- What it does: takes charging current from a dock's spring finger into a mobile robot.
- Datum: the middle of its seat, on a flat plastic pocket floor.
- Seat: two brass sleeves come through the floor, 50 mm to each side of the middle. They are 6 mm across, bored 4.3, and lead the current on.
- Finger: lands up to 40 mm to either side and 6 mm above or below the middle, and slides as the robot settles.
- Surroundings: the pocket is 136 mm long, and the skin around it stands 2 to 4 mm above its floor. The other pole's centre lies 56 mm away.
- Current: 15 A at 48 V.
- Exposed to rain and dust.
- 4,800 a year, two to each robot.

The finger's landing area asks for a plain flat bar, so it is sawn from 16 × 3 mm copper and only drilled. A length of 130 mm fits the pocket.

Two M4 countersunk screws, 100 mm apart, clamp it to the sleeves, and their heads lie flush so that the finger can't catch. Between the heads, 91 mm of clean surface remains, or 45 mm to each side. The 16 mm height covers 8 mm up and down. The other pole's edge is 40 mm away.

The current doesn't set the thickness: 15 A through 48 mm² is 0.3 A/mm². The countersinks do. They are 2.2 mm deep, so 3 mm leaves a short straight hole beneath, and the face stands at most 1 mm above the pocket's rim. Nickel plating keeps the sliding surface from tarnishing in the rain.

The model, in OpenSCAD:

```openscad
// Charging contact.

$fn = 96;

CONTACT_L = 130;
CONTACT_W = 16;
CONTACT_T = 3;
CONTACT_PITCH = 100;
CLEAR = 4.5;  // M4
HEAD = 2.24 * 4;
BOTH = [-1, 1];
eps = 0.01;

// Hole for an ISO 10642 head in the face at z = 0.
module countersink(depth) {
    sink = (HEAD - CLEAR) / 2;
    rotate_extrude()
        polygon([
            [0, -depth - eps],
            [CLEAR / 2, -depth - eps],
            [CLEAR / 2, -sink],
            [HEAD / 2, 0],
            [HEAD / 2 + eps, eps],
            [0, eps]
        ]);
}

difference() {
    translate([-CONTACT_L / 2, -CONTACT_W / 2, 0])
        cube([CONTACT_L, CONTACT_W, CONTACT_T]);
    for (side = BOTH)
        translate([side * CONTACT_PITCH / 2, 0, CONTACT_T])
            countersink(CONTACT_T);
}
```
